High on a survey boat, under its equipment arch, hangs a weatherproof housing for a radio and the side lights' terminals. Design its floor and flanks; end walls and a lid are separate parts. One per boat, 80 a year.

- Datum: the plane of the rim under the lid, the centreline, and the aft end (y = 0). The housing is 180 mm long.
- The arch's legs slope outward at 61 degrees from horizontal. Their inner faces are 160 mm from the centreline at the rim. At the side lights the legs are cut away from about 16 mm below the rim.
- Lid screws, M4: 138 mm to each side at y = 39. Two more go into the fore wall.
- A foam gasket, 3 mm thick, lies on the rim.
- One side light on each flank, on an M12 stud, at y = 61 and 42 mm below the rim.
- Through the floor: M12 fittings at x = -160, -130 and -100, y = 154, and at x = 104, y = 46.
- The radio is 120 x 80 x 34 mm, with cables above it. Its M4 studs stand at x = -57 and 77, y = 82; the terminals' at x = 11 and 69, y = 144.
- Spray and rain.

The legs spread downward, so the housing can too. I fold floor, sides, slopes and rim flanges from one 2 mm sheet of 5052-H32. The only seams left are those at the end walls, which are welded.

The top is 300 mm wide and the slopes run parallel to the legs at 61 degrees, about 9 mm clear of them. At 372 mm they turn into short upright sides. The slopes also give each side light a flat seat that faces outward. Total depth is 92 mm, so cables can bend above the radio.

The flanges turn inward by 22 mm, enough for the gasket and a 6 mm hole for a closed rivet nut on each side. They stop 22 mm short of both ends, where the end walls' own lips complete the rim.

The M12 fittings go through 12.5 mm holes. The four in the floor face down, out of the rain. The two in the slopes face 29 degrees above level and catch it, and a bare stud would leave a gap of 0.25 mm all round. So each side light sits on an EPDM washer, 12 x 24 x 1.5 mm, which the nut inside squeezes between foot and slope. Washer, sheet and a 6 mm nut take 9.5 mm of the light's 13 mm stud. Four 4 mm holes take pressed studs for radio and terminals.

The part in build123d (millimetres):

```python
"""Head shell. Floor, sides, slopes and the flanges under the lid.

Drawn in its place on the boat, y forward and z up: the rim lies at z = 819 and the aft end at y = 718.
"""

from math import cos, hypot, radians, tan
from build123d import *

def cosd(a):
    return cos(radians(a))


def tand(a):
    return tan(radians(a))


SIDES = (-1, 1)  # port, starboard
BEND_R = {2: 2, 3: 4, 4: 5}  # inside radius for each sheet
GLAND_THREAD = 12
UNIT_EAR = 7
ARCH_T = 4
ARCH_Z = 828
ARCH_ANGLE = 61
HEAD_X, HEAD_WIDE_X, HEAD_Y, HEAD_Z, HEAD_WALL = 150, 186, (718, 898), 727, 2
HEAD_LID_T = 3
HEAD_RIM = 22
RIVET_NUT = (6, 9, 2, 16)  # M4, closed: body, flange, the flange's height (which sets the gasket's squeeze), length
HEAD_LID_Z = ARCH_Z - ARCH_T - HEAD_LID_T
HEAD_TOP = HEAD_LID_Z - RIVET_NUT[2]
HEAD_SCREWS = [(s * 138, y) for s in SIDES for y in (757, 886)]
HEAD_GLANDS = [(-160, 872), (-130, 872), (-100, 872)]
HEAD_VENT = (104, 764)
RADIO_X, RADIO_Y, RADIO_SIZE = 10, 800, (120, 80, 34)
TERMINAL_X, TERMINAL_Y, TERMINAL_SIZE = 40, 862, (44, 22, 10)
LIGHT_Y = 779
LIGHT_DOWN = 48


def setback(angle, t):
    """From the outside corner of a bend to the start of its radius."""
    return (BEND_R[t] + t) * tand(abs(angle) / 2)


def fold(panel, at, span, angle, t, turn=0):
    """Bends the sheet along x = at of the panel, turned about its normal; returns the next panel, whose x runs on from the bend."""
    base = Plane(panel.location * Rot(0, 0, turn))
    edge = Face(Wire.make_polygon([base.from_local_coords((at, y, z)) for y, z in ((span[0], 0), (span[1], 0), (span[1], t), (span[0], t))]))
    lift = t + BEND_R[t] if angle > 0 else -BEND_R[t]
    revolve(edge, Axis(base.from_local_coords((at, 0, lift)), base.y_dir * (-1 if angle > 0 else 1)), abs(angle))
    return Plane(base.location * Pos(at, 0, lift) * Rot(0, -angle, 0) * Pos(0, 0, -lift))


def outline(points, radii=None):
    """A polygon with some of its corners rounded: radii is one radius, or {corner's number: radius}."""
    if sum(a[0] * b[1] - b[0] * a[1] for a, b in zip(points, [*points[1:], points[0]])) < 0:
        face = Face(Wire.make_polygon([(*p, 0) for p in points[::-1]]))
    else:
        face = Face(Wire.make_polygon([(*p, 0) for p in points]))
    radii = radii if isinstance(radii, dict) else dict.fromkeys(range(len(points)), radii) if radii else {}
    for k, r in radii.items():
        face = face.fillet_2d(r, [min(face.vertices(), key=lambda v: hypot(v.X - points[k][0], v.Y - points[k][1]))])
    return face


def strip(x0, x1, y0, y1, radii=None):
    return outline([(x0, y0), (x1, y0), (x1, y1), (x0, y1)], radii)


def pad(plane, face, t, holes=(), mode=Mode.ADD):
    """Extrudes the face from the plane, with round holes (x, y, diameter)."""
    for x, y, d in holes:
        face -= Face(Wire.make_circle(d / 2)).moved(Pos(x, y))
    extrude(plane * face, t, dir=plane.z_dir, mode=mode)


RADIO_STUDS = [(RADIO_X + s * (RADIO_SIZE[0] / 2 + UNIT_EAR), RADIO_Y) for s in SIDES]
TERMINAL_STUDS = [(TERMINAL_X + s * (TERMINAL_SIZE[0] / 2 + UNIT_EAR), TERMINAL_Y) for s in SIDES]
HEAD_CREASE = HEAD_TOP - (HEAD_WIDE_X - HEAD_X) * tand(ARCH_ANGLE)

t, heel, crease, top = HEAD_WALL, setback(90, HEAD_WALL), setback(90 - ARCH_ANGLE, HEAD_WALL), setback(ARCH_ANGLE, HEAD_WALL)
rise, slant = HEAD_CREASE - HEAD_Z - heel - crease, (HEAD_WIDE_X - HEAD_X) / cosd(ARCH_ANGLE) - crease - top
between = (HEAD_Y[0] + HEAD_RIM, HEAD_Y[1] - HEAD_RIM)
with BuildPart() as shell:
    floor = Plane.XY.offset(HEAD_Z)
    side = fold(floor, HEAD_WIDE_X - heel, HEAD_Y, 90, t)
    pad(side, strip(0, rise, *HEAD_Y), t)
    slope = fold(side, rise, HEAD_Y, 90 - ARCH_ANGLE, t)
    pad(slope, strip(0, slant, *HEAD_Y), t, [(slant + top - LIGHT_DOWN, LIGHT_Y, GLAND_THREAD + 0.5)])  # sealed by a rubber washer under the light's foot
    flange = fold(slope, slant, between, ARCH_ANGLE, t)
    pad(flange, strip(0, HEAD_RIM - top, *between), t, [(HEAD_X - top - x, y, RIVET_NUT[0]) for x, y in HEAD_SCREWS if x > 0 and y < between[1]])
    mirror(about=Plane.YZ)
    pad(floor, strip(heel - HEAD_WIDE_X, HEAD_WIDE_X - heel, *HEAD_Y), t, [(x, y, GLAND_THREAD + 0.5) for x, y in (*HEAD_GLANDS, HEAD_VENT)] + [(x, y, 4) for x, y in RADIO_STUDS + TERMINAL_STUDS])

result = shell.part
```
